This is the left wall of a tracked robot's hull, 232 mm left of centre. With x forward and z up from the ground, it closes a floor at z 70 from x -422 to 139, which then rises to (250, 185), and a gearbox skid that drops to z 31 between x -400 and -360. The deck passes z 244.5 at x 0 and rises 9.7 degrees forward. Five M5 cover screws enter it 219 from centre, at -326, -211, -96, 124 and 240 along the slope.

A track plate bolts on with M8 at (-270, 115), (-190, 95), (30, 105), (60, 190) and (200, 210). A drive housing with a 54 mm spigot sits at (-370, 82.5), with four M8 bolts at radius 37, the first at 65 degrees; the track plate centres it. The drive reacts 60 N m, and the track's pull loads the housing with up to 750 N. It works wet; 60 are needed a year.

The wall has to join the floor, tail and skid, and pass the track's loads into them. I cut it from one blank of 1.9 mm S355, so the skid's outer side is part of the same sheet and needs no seam there.

The drive's 60 N m puts 60,000 / (4 × 37) = 405 N on each M8 bolt, and the track's pull adds up to 750 / 4 = 188 N, so 593 N at most. On 8 × 1.9 mm of sheet that is 39 MPa, so the wall needs no doubler.

The top edge folds inward into a 27 mm lip along the deck's slope. It stiffens the edge and holds M5 clinch nuts in 6.4 mm holes, as 1.9 mm is too thin to tap well. Notches 2.5 mm wide at both ends of the fold keep it from tearing. The housing's hole is 54.4 mm, so the spigot centres in the track plate and not in this welded sheet. Welding and powder coating follow.

The part in build123d (millimetres):

```python
"""Hull side left."""

from functools import cache
from math import cos, radians, sin, tan
from build123d import *

THIN = 1.52
HULL_T = 1.9
CLEAR = {3: 3.4, 4: 4.5, 5: 5.5, 6: 6.6, 8: 9, 10: 11}
CLINCH = {5: (6.4, 8.7, 2), 6: (8.7, 11, 4)}  # shank, body, height
HULL_Y = 232
SPROCKET = (-370, 82.5)
HOUSING_SPIGOT = 54
DRIVE_BOLT_R = 37
MOTOR_TILT = 20  # the track motors rise from their gearboxes, clear of the floor
HULL_BOLTS = [(-270, 115), (-190, 95), (30, 105), (60, 190), (200, 210)]
DECK_Z, DECK_ANGLE = 244.5, 9.7
DECK = Plane((0, 0, DECK_Z), x_dir=(cos(radians(DECK_ANGLE)), 0, sin(radians(DECK_ANGLE))), z_dir=(-sin(radians(DECK_ANGLE)), 0, cos(radians(DECK_ANGLE))))
DECK_REAR = -386
NOSE_U = 299
NOSE_H = 48
LIP_W = 27
FLOOR_Z, TAIL_X, TAIL_Z, TAIL_DROP, FLOOR_FRONT, BOW_X, BOW_Z = 70, -422, 135, 26, 139, 250, 185  # the floor clears a brick
GUARD_Z = 31
GUARD_KNEE = -360
GUARD_HEEL = 60
FLOOR_TOP = FLOOR_Z + HULL_T
SCREW_Y, FRONT_SCREW_U, REAR_SCREW_U = 219, 283, -372
COVER_SCREWS = [*[(u, s * SCREW_Y) for s in (-1, 1) for u in (-326, -211, -96, 124, 240)], *[(FRONT_SCREW_U, y) for y in (-175, -95, 114, 175)],
                *[(REAR_SCREW_U, y) for y in (-175, -60, 60, 175)]]


def polar(r, angle, about=(0, 0)):
    return about[0] + r * cos(radians(angle)), about[1] + r * sin(radians(angle))


def ring_of(r, count, first=0, about=(0, 0)):
    return [polar(r, first + k * 360 / count, about) for k in range(count)]


def polygon(plane, points):
    with BuildSketch(plane) as s:
        Polygon(*points, align=None)
    return s.sketch


def disc(plane, d, places=((0, 0),)):
    with BuildSketch(plane) as s:
        with Locations(*places):
            Circle(d / 2)
    return s.sketch


def oblong(plane, a, b, r=0, at=(0, 0)):
    with BuildSketch(plane) as s:
        with Locations(at):
            RectangleRounded(a, b, r) if r else Rectangle(a, b)
    return s.sketch


def drill(plane, places, d, depth):
    extrude(disc(plane, d, places), -depth, mode=Mode.SUBTRACT)


def edge_of(plane, a, b):
    """The plane of a panel, set on its edge from a to b, with y pointing off the panel (the edge's left)."""
    a, b = plane.from_local_coords(a), plane.from_local_coords(b)
    return Plane(a, x_dir=b - a, z_dir=plane.z_dir)


def bend(edge, angle, t, r, x0, x1):
    """Adds a bend along an edge of sheet that lies under its plane; a positive angle folds down. Gives the plane of the flange beyond."""
    axis = Axis(edge.from_local_coords((0, 0, -t - r if angle > 0 else r)), edge.x_dir * (-1 if angle > 0 else 1))
    revolve(oblong(Plane(edge.from_local_coords((x0, 0, -t / 2)), edge.x_dir, edge.y_dir), x1 - x0, t, at=((x1 - x0) / 2, 0)), axis, abs(angle))
    return Plane(axis.position + (edge.origin - axis.position).rotate(axis_through_origin(axis), abs(angle)), edge.x_dir, edge.z_dir.rotate(axis_through_origin(axis), abs(angle)))


def axis_through_origin(axis):
    return Axis((0, 0, 0), axis.direction)


def on_deck(u, w):
    p = DECK.from_local_coords((u, 0, w))
    return p.X, p.Z


LIP_TOP = -THIN
NOSE_TOP = LIP_TOP - 2 * HULL_T
NOSE_WALL = NOSE_U - HULL_T
CHIN_Z = on_deck(NOSE_WALL, -NOSE_H)[1] - (on_deck(NOSE_WALL, -NOSE_H)[0] - BOW_X) * tan(radians(DECK_ANGLE))
BELLY_LINE = [(TAIL_X, FLOOR_Z), (FLOOR_FRONT, FLOOR_Z), (BOW_X, BOW_Z), (BOW_X, CHIN_Z), on_deck(NOSE_WALL, -NOSE_H), on_deck(NOSE_WALL, NOSE_TOP)]
GUARD_DEEP = FLOOR_Z - GUARD_Z
GUARD_LINE = [(TAIL_X, FLOOR_Z), (TAIL_X + GUARD_DEEP / tan(radians(GUARD_HEEL)), GUARD_Z), (GUARD_KNEE, GUARD_Z), (GUARD_KNEE + GUARD_DEEP / tan(radians(MOTOR_TILT)), FLOOR_Z)]
TAIL_LINE = [on_deck(DECK_REAR + LIP_W, LIP_TOP), on_deck(DECK_REAR, LIP_TOP), on_deck(DECK_REAR, -TAIL_DROP), (TAIL_X, TAIL_Z), (TAIL_X, FLOOR_TOP)]
DRIVE_BOLTS = ring_of(DRIVE_BOLT_R, 4, 45 + MOTOR_TILT, SPROCKET)


@cache
def make_hull_side_right():
    wall = Plane.XZ.offset(HULL_Y)
    u0, u1, relief, r = DECK_REAR + LIP_W + 3, NOSE_U - LIP_W - 1, 2.5, 1.5 * HULL_T
    root, flat_lip = LIP_TOP - r - HULL_T, LIP_W - r - HULL_T
    top = [(NOSE_WALL, NOSE_TOP), (u1 + relief, NOSE_TOP), (u1 + relief, root - relief), (u1, root - relief), (u1, root),
           (u0, root), (u0, root - relief), (u0 - relief, root - relief), (u0 - relief, LIP_TOP)]
    with BuildPart() as p:
        extrude(polygon(wall, [*GUARD_LINE, *BELLY_LINE[1:-1], *[on_deck(*q) for q in top], *TAIL_LINE[1:-1]]), -HULL_T)
        lip = bend(edge_of(wall, on_deck(u0, root), on_deck(u1, root)), 90, HULL_T, r, 0, u1 - u0)
        extrude(oblong(lip, u1 - u0, flat_lip, at=((u1 - u0) / 2, flat_lip / 2)), -HULL_T)
        drill(DECK.offset(LIP_TOP), [s for s in COVER_SCREWS if s[1] == -SCREW_Y], CLINCH[5][0], HULL_T)
        drill(wall, [SPROCKET], HOUSING_SPIGOT + 0.4, HULL_T)
        drill(wall, HULL_BOLTS + DRIVE_BOLTS, CLEAR[8], HULL_T)
    return p.part


part = make_hull_side_right()
plane = Plane.XZ

with BuildPart() as p:
    add(part)
    mirror(about=plane, mode=Mode.REPLACE)

result = p.part
```
